In a slide-scanning microscope this part holds the lower stage's two rails, its screw drive and the lamp's lens in line; 20 a year, for dry rooms. From the optical axis at the top of the base box (x forward, z up), M3 threads in the box stand at (±40, ±65) and 3 mm dowels at (0, ±67); rails 9 wide and 100 long lie along y at x ±60, z 18, screwed every 20, and a lens 20 across with a 1.6 edge lies at z 48, under a ring with screws at x ±15. The drive's housing stands at z 2 from y −40 to −9, its screw axis at x 28, z 15, with M3 screws from below at x 15 and 41, y −24, and a 28 mm motor behind it reaches down to z −10; a nut block 28 wide, tightened from the far side, must stop at y 3 and 43.4, and just before the latter it trips a home switch, which stands at z 2 on two M1.6 screws at x 16.25 and 22.75, y 49.5, and whose leads go down into the box; the stage passes at z 28, weighs 7 N, and is pushed with up to 31 N.

Rails, lens and screw must agree with each other, so one print carries all their seats. It lies floor down, which makes the rail seats and the lens seat top faces that need no support. PLA is stiff enough for 7 N, and 20 a year rule out a mould.

The plate is a tray 160 x 150 x 26 with a 2 mm floor. Each rail lies on a rib that widens from 3 to 14 mm at less than 45°, with a 9 mm square boss under every screw. A shoulder 1.2 high squares the rear rail; the front one stays free to be aligned.

The lens stands on a tube 24 across with an 18 mm bore. A key 4 wide squares the drive's housing, and the motor hangs through an opening in the floor. Two blocks, 40.4 apart, stop the nut block. Two holes in the far wall let a key reach the nut's screws.

CAD program (build123d, mm):

```python
"""Fixed plate. Origin: on the optical axis at its underside."""

from build123d import *

WALL = 2  # walls and decks of the hollow prints
GAP = 0.2  # push fit between prints
LEAD_IN = 0.5
CLEAR = 3.4  # M3 clearance hole
SINK_D, SINK = 6.2, 4  # counterbore for an ISO 4762 M3 head
INSERT_D = 4
INSERT_HOLE = 7
BOSS = 9  # round an insert
PILOT, PILOT_BOSS = 1.7, 5.4  # for 2.2 tapping screws
DOWEL_D, DOWEL_L = 3, 10
WIDTH = 150
BASE_FRONT = 75
BASE_H = 40
COLUMNS = [(x, y) for x in (-40, 40) for y in (-65, 65)]  # M3 threads in the base box
BASE_DOWELS = [(0, -67), (0, 67)]
GUIDE_9 = dict(w=9, h=6.5, waist=7.4, pitch=20, sink=3.5, top=10, gap=2, wide=20, long=39.9, block=29.9, bx=16, by=15, deep=3, length=100)
RAIL_SPAN = 120
RAIL_9_SCREWS = [(k - 2) * GUIDE_9["pitch"] for k in range(5)]
Y_DATUM_H = 1.2
CAN_D = 28
CAN_H = 19
SHAFT_L = 10
SWITCH_PITCH = 6.5
SWITCH_PRESSED, SWITCH_SET = 6.1, 1  # lever over the holes at the hard stop: it trips at 6.4 and bottoms at 5.8, so slots set it by 1 each way
SWITCH_SLOT = 2
Y_OFF = 6
Y_RANGE = [-15 - Y_OFF, 15 - Y_OFF]
COUPLING_HUB = 6
COUPLING_DISC = 4
COUPLING_Z, COUPLING_L = SHAFT_L - COUPLING_HUB, 2 * COUPLING_HUB + COUPLING_DISC
SHIM_T = 1
BEARING_W = 5
BEARING_Z = COUPLING_Z + COUPLING_L + SHIM_T
HOUSING_BACK = 13
HOUSING_L = BEARING_Z + 2 * BEARING_W
HOUSING_SCREW_X = 13
HOUSING_SCREW_Z = 16
HOUSING_KEY = (4, 1.6)
NUT_FLANGE_D = 22
NUT_PCD = 16
NUT_SEAT = 10.4
NUT_KEY_HOLE = 5
FIXED_REAR, FIXED_H = -85, 26
FIXED_UNDERCUT = (2, 3)
FIXED_RIM = 15.5
FIXED_SEAT = 6  # under the screw heads
CHANNEL_W, Y_SEAT = 14, 18
RECESS_W, RECESS_H, RECESS_DEEP = 44, 7, 3.2
Y_SCREW_X, Y_MOTOR_Y = 28, -40
Y_SCREW_Z = BASE_H + WALL + HOUSING_BACK
Y_NUT_Y = 24
Y_SWITCH_X = 19.5
Y_SWITCH_Y = Y_NUT_Y + NUT_SEAT + Y_RANGE[1] + SWITCH_PRESSED
Y_WIRE_HOLE = (Y_SWITCH_X, Y_SWITCH_Y + 11)
LENS_Z = 88
LENS_D = 20
LENS_EDGE = 1.6
LENS_CLEAR = 18
RING_SCREW = 15
STAGE = 150
STAND = 5  # the ring screws' pilot holes go 1 deeper
CUT = Mode.SUBTRACT
UP = (0, 0, 1)
DOWN = (0, 0, -1)
FAR = (0, 1, 0)
STANDING = (Align.CENTER, Align.CENTER, Align.MIN)
HANGING = (Align.CENTER, Align.CENTER, Align.MAX)


def facing(point, way, across=None):
    """A place at point whose z axis looks along way."""
    return Plane(origin=point, x_dir=across, z_dir=way).location


def block(x0, x1, y0, y1, z0, z1, mode=Mode.ADD):
    with Locations(((x0 + x1) / 2, (y0 + y1) / 2, (z0 + z1) / 2)):
        Box(abs(x1 - x0), abs(y1 - y0), abs(z1 - z0), mode=mode)


def slab(length, width, z0, z1, mode=Mode.ADD, at=(0, 0)):
    with Locations((*at, z0)):
        Box(length, width, z1 - z0, align=STANDING, mode=mode)


def posts(points, d, z0, z1, mode=Mode.ADD):
    with Locations(*[(x, y, z0) for x, y in points]):
        Cylinder(d / 2, z1 - z0, align=STANDING, mode=mode)


def pads(points, side, z0, z1):
    """Square bosses."""
    with Locations(*[(x, y, z0) for x, y in points]):
        Box(side, side, z1 - z0, align=STANDING)


def bores(points, way, d, depth):
    """Holes that go in at points, on a face that looks along way."""
    with Locations(*[facing(p, way) for p in points]):
        Cylinder(d / 2, depth, align=HANGING, mode=CUT)


def slots(points, way, along, d, depth, length=2 * SWITCH_SET):
    """Holes drawn out along a direction."""
    with BuildSketch(*[Plane(origin=p, x_dir=along, z_dir=way) for p in points]) as sketch:
        SlotCenterToCenter(length, d)
    extrude(sketch.sketch, amount=-depth, mode=CUT)


def lead_in(points, way, d, size=LEAD_IN):
    with Locations(*[facing(p, way) for p in points]):
        Cone(d / 2, d / 2 + size, size, align=HANGING, mode=CUT)


def sunk_holes(points, way, through, sink=SINK, d=SINK_D, clear=CLEAR):
    bores(points, way, clear, through)
    bores(points, way, d, sink)


def outline(plane, points):
    with BuildSketch(plane) as sketch:
        with BuildLine():
            Polyline(*points, close=True)
        make_face()
    return sketch.sketch


def prism(plane, points, start, end, mode=Mode.ADD):
    """The polygon, drawn out from start to end along the plane's normal."""
    extrude(outline(plane.offset(start), points), amount=end - start, dir=plane.z_dir, mode=mode)


def at_height(points, z):
    return [(x, y, z) for x, y in points]


RAILS = (-RAIL_SPAN / 2, RAIL_SPAN / 2)
Y_RAIL_SCREWS = [(x, y) for x in RAILS for y in RAIL_9_SCREWS]
Y_HOUSING_SCREWS = [(Y_SCREW_X + s * HOUSING_SCREW_X, Y_MOTOR_Y + HOUSING_SCREW_Z) for s in (-1, 1)]
RING_SCREWS = [(-RING_SCREW, 0), (RING_SCREW, 0)]
SWITCH_HOLES = (-SWITCH_PITCH / 2, SWITCH_PITCH / 2)

side, rim, lens = WIDTH / 2 - WALL, WIDTH / 2 - FIXED_RIM, LENS_Z - BASE_H
front = BASE_FRONT - RECESS_DEEP - 1.2
with BuildPart() as plate:
    block(FIXED_REAR, BASE_FRONT, -WIDTH / 2, WIDTH / 2, 0, FIXED_H)
    chamfer(plate.edges().group_by(Axis.Z)[0], *FIXED_UNDERCUT, reference=plate.faces().sort_by(Axis.Z)[0])
    bay = [(side, WALL), (side, FIXED_H - FIXED_RIM), (rim, FIXED_H - 1.5), (rim, FIXED_H)]  # open under the Y stage
    prism(Plane.YZ, bay + [(-y, z) for y, z in bay[::-1]], FIXED_REAR + WALL, BASE_FRONT - WALL, CUT)
    prism(Plane.XZ, [(FIXED_REAR + 1, FIXED_H), (-STAGE / 2 + 2, FIXED_H), (-STAGE / 2 + 2, FIXED_H - 1.5), (FIXED_REAR + 1, FIXED_H - 14)], -side, side)
    prism(Plane.XZ, [(BASE_FRONT - 1, FIXED_H), (front, FIXED_H), (front, FIXED_H - RECESS_H - 1), (BASE_FRONT - 1, FIXED_H - RECESS_H - 5)], -RECESS_W / 2 - WALL, RECESS_W / 2 + WALL)
    slab(2 * RECESS_DEEP, RECESS_W, FIXED_H - RECESS_H, FIXED_H, CUT, (BASE_FRONT, 0))
    for x in RAILS:
        bed = [(1.5, WALL), (1.5, Y_SEAT - 8), (CHANNEL_W / 2, Y_SEAT - 1.5), (CHANNEL_W / 2, Y_SEAT)]
        prism(Plane.XZ, [(x + u, z) for u, z in bed] + [(x - u, z) for u, z in bed[::-1]], -side, side)
        slab(CHANNEL_W, WIDTH, Y_SEAT, FIXED_H, CUT, (x, 0))
    block(RAILS[0] + GUIDE_9["w"] / 2, RAILS[0] + CHANNEL_W / 2, -GUIDE_9["length"] / 2, GUIDE_9["length"] / 2, Y_SEAT, Y_SEAT + Y_DATUM_H)
    pads(Y_RAIL_SCREWS, BOSS, WALL, Y_SEAT)
    bores(at_height(Y_RAIL_SCREWS, Y_SEAT), UP, INSERT_D, INSERT_HOLE)
    pads(COLUMNS, BOSS + 1, WALL, FIXED_H)
    sunk_holes(at_height(COLUMNS, FIXED_H), UP, FIXED_H, FIXED_H - FIXED_SEAT)
    pads(BASE_DOWELS, BOSS - 1, WALL, 7)
    bores(at_height(BASE_DOWELS, 0), DOWN, DOWEL_D + GAP, DOWEL_L / 2 + GAP)
    posts([(0, 0)], LENS_D + 2 * WALL, WALL, lens + LENS_EDGE)  # condenser tower
    ears = [(RING_SCREW + PILOT_BOSS / 2, lens + LENS_EDGE), (RING_SCREW + PILOT_BOSS / 2, lens - 5), (LENS_D / 2, lens - 13)]
    prism(Plane.XZ, ears + [(-x, z) for x, z in ears[::-1]], -PILOT_BOSS / 2, PILOT_BOSS / 2)
    bores([(0, 0, lens + LENS_EDGE)], UP, LENS_D + GAP, LENS_EDGE)
    lead_in([(0, 0, lens + LENS_EDGE)], UP, LENS_D + GAP)
    bores([(0, 0, lens)], UP, LENS_CLEAR, lens)
    bores(at_height(RING_SCREWS, lens + LENS_EDGE), UP, PILOT, STAND + 1)
    slab(CAN_D + 1, CAN_H + 1, 0, WALL, CUT, (Y_SCREW_X, Y_MOTOR_Y - CAN_H / 2))  # the Y motor hangs through the floor
    bores(at_height(Y_HOUSING_SCREWS, WALL), UP, CLEAR, WALL)
    block(Y_SCREW_X - HOUSING_KEY[0] / 2, Y_SCREW_X + HOUSING_KEY[0] / 2, Y_MOTOR_Y + 1, Y_MOTOR_Y + HOUSING_L, WALL, WALL + HOUSING_KEY[1])  # squares the housing
    bores([(Y_SCREW_X + s * NUT_PCD / 2, WIDTH / 2, Y_SCREW_Z - BASE_H) for s in (-1, 1)], FAR, NUT_KEY_HOLE, FIXED_RIM)  # a key reaches the nut's screws
    stop = Y_SCREW_X + NUT_FLANGE_D / 2 + LEAD_IN  # the nut block's two stops
    block(stop, stop + 6, Y_NUT_Y + Y_RANGE[0] - 5, Y_NUT_Y + Y_RANGE[0], WALL, 10)
    block(stop, stop + 6, Y_NUT_Y + NUT_SEAT + Y_RANGE[1], Y_NUT_Y + NUT_SEAT + Y_RANGE[1] + 5, WALL, 10)
    slots([(Y_SWITCH_X + d, Y_SWITCH_Y, 0) for d in SWITCH_HOLES], DOWN, FAR, SWITCH_SLOT, WALL)
    slab(14, 10, 0, WALL, CUT, Y_WIRE_HOLE)

result = plate.part
```
